We need the moving half of a hinge for a heavy vacuum door; two of them carry it, 400 mm apart in height.

Measure from the upright pin axis. The door's outer face lies 15 mm behind it, and the door's edge 28.5 mm to one side. The door is 32 mm aluminium with vacuum behind, so holes in it must be blind.

Two bronze bushes go in from above and below. Each has an 18.06 mm shank, 18 mm long, and a collar 26 mm across and 2 mm thick. The fixed bracket takes 54.3 mm between its ears. Its web lies 16 mm behind the axis, and your part must stop against it when the door has opened 110 degrees.

The door weighs about 420 N, and one hinge may carry it all, with 415 N sideways. Venting can push each hinge outward with 200 N. Indoors, 80 a year.

The bracket's 54.3 mm, less two collars and 0.3 mm of play, makes the arm 50 mm high. It is milled from 6061-T6 bar, because both bushes need one straight 18 mm seat, reamed in a single pass. The bushes press in by 0.06 mm, and the eye leaves 6 mm of metal round them. The arm is anodised.

A flat heel stands 16 mm from the axis, turned by 20 degrees, so that it lies flat on the bracket's web at 110 degrees. 

Three M8 screws, 55, 100 and 145 mm from the axis, hold the arm to the door. With 420 N down and 415 N along the door at the pin, the nearest carries about 620 N (√((420 x 100 / 90 + 420 / 3)² + (415 / 3)²)), which the joint's friction can hold.

The arm is 20 mm thick: 9 mm to sink the heads and 11 mm beneath them.

The model, in CadQuery:

```python
"""Hinge arm. About its pin. The heel's flat meets the bracket when the door is wide open."""

import math
import cadquery as cq

CLEAR = {3: 3.4, 4: 4.5, 5: 5.5, 6: 6.6, 8: 9}
SINK = {4: 8, 5: 10, 6: 11, 8: 15}
LEAD_IN = 0.8
HINGE_EYE = 15
DOOR_SWING = 110
ARM_L, ARM_T, ARM_H, ARM_SCREWS = 160, 20, 50, (55, 100, 145)
BUSH_D = 18
ARM_SINK = 9


def on_eye(angle):
    """The point of the eye's rim at an angle."""
    a = math.radians(angle)
    return (HINGE_EYE * math.cos(a), HINGE_EYE * math.sin(a))


HINGE_WEB = HINGE_EYE + 1  # from the pin to the bracket's web, on which the arm's heel stops

swing = math.radians(DOOR_SWING - 90)
heel = [
    (
        HINGE_WEB * math.cos(swing) - v * math.sin(swing),
        HINGE_WEB * math.sin(swing) + v * math.cos(swing),
    )
    for v in (2, 14)
]
top = ARM_T - HINGE_EYE

arm = (
    cq.Workplane("XY", origin=(0, 0, -ARM_H / 2))
    .moveTo(0, -HINGE_EYE)
    .threePointArc(on_eye(-42.5), on_eye(5))
    .lineTo(*heel[0])
    .lineTo(*heel[1])
    .lineTo(-8, heel[1][1])
    .lineTo(-32, top)
    .lineTo(-ARM_L, top)
    .lineTo(-ARM_L, -HINGE_EYE)
    .close()
    .moveTo(0, 0)
    .circle(BUSH_D / 2)
    .extrude(ARM_H)
)

# A cone at each mouth of the bore, the smallest circle on the end faces
arm = arm.faces("|Z").edges(cq.selectors.RadiusNthSelector(0)).chamfer(LEAD_IN)

for corner, radius in (((-32, top), 20), ((-8, heel[1][1]), 12), ((-ARM_L, top), 5)):
    arm = arm.edges("|Z").edges(cq.selectors.NearestToPointSelector((*corner, 0))).fillet(radius)

result = (
    arm.copyWorkplane(cq.Workplane("ZX", origin=(0, top, 0)))
    .pushPoints([(0, -x) for x in ARM_SCREWS])
    .cboreHole(CLEAR[8], SINK[8], ARM_SINK)
)
```
